A forklift's fork carriage has two upright side plates, 262 apart inside, and this upper cross-member keeps them square when a 1,500 kg load sits 60 mm off centre. Measured from the plane of the lifting chains, the sides reach from 58 behind to at least 67 ahead; hoses come down in that plane between the chains, and their clamp with its bar takes the first 32 mm ahead of it and is fixed to this part. With the forks lowered, the sides end at 545 above the ground and a lower cross plate has its top at 275; the hoses turn forward between the two members and need at least 100 of open height. One is needed for each of 150 trucks a year.

Off-centre load tries to lean the sides with 14.7 kN x 60 mm = 0.88 kN m. I answer that with an upright plate, 262 wide, 140 high and 20 thick, welded to both sides. Even if it took the whole moment alone, in its own plane, the stress would be 14 MPa, so stiffness and weld length matter here and strength doesn't.

Its rear face lies 32 mm ahead of the chains, exactly where the clamp's bar ends, so the bar is welded straight onto it. The front face, at 52, stays inside the sides' front edge.

The lower edge is at 395, which leaves 120 mm above the lower cross plate for the hoses. The plate is plasma-cut from S355 and has no holes.

CAD program (CadQuery, mm):

```python
"""Carriage tie. x across from the middle, y forward, z up.

y = 0 is the front face, 52 ahead of the chains' plane; z = 0 is the lower edge, 395 above the ground with the forks lowered.
"""

import cadquery as cq

wall_t = 20
channel_h = 53
channel_gap = 4
mast_x = 265
inner_x = mast_x - channel_h - channel_gap
carriage_x = inner_x - channel_h - channel_gap

carriage_inside = carriage_x - wall_t

result = cq.Workplane("XY").box(2 * carriage_inside, wall_t, 140, centered=(True, False, False)).translate((0, -wall_t, 0))
```
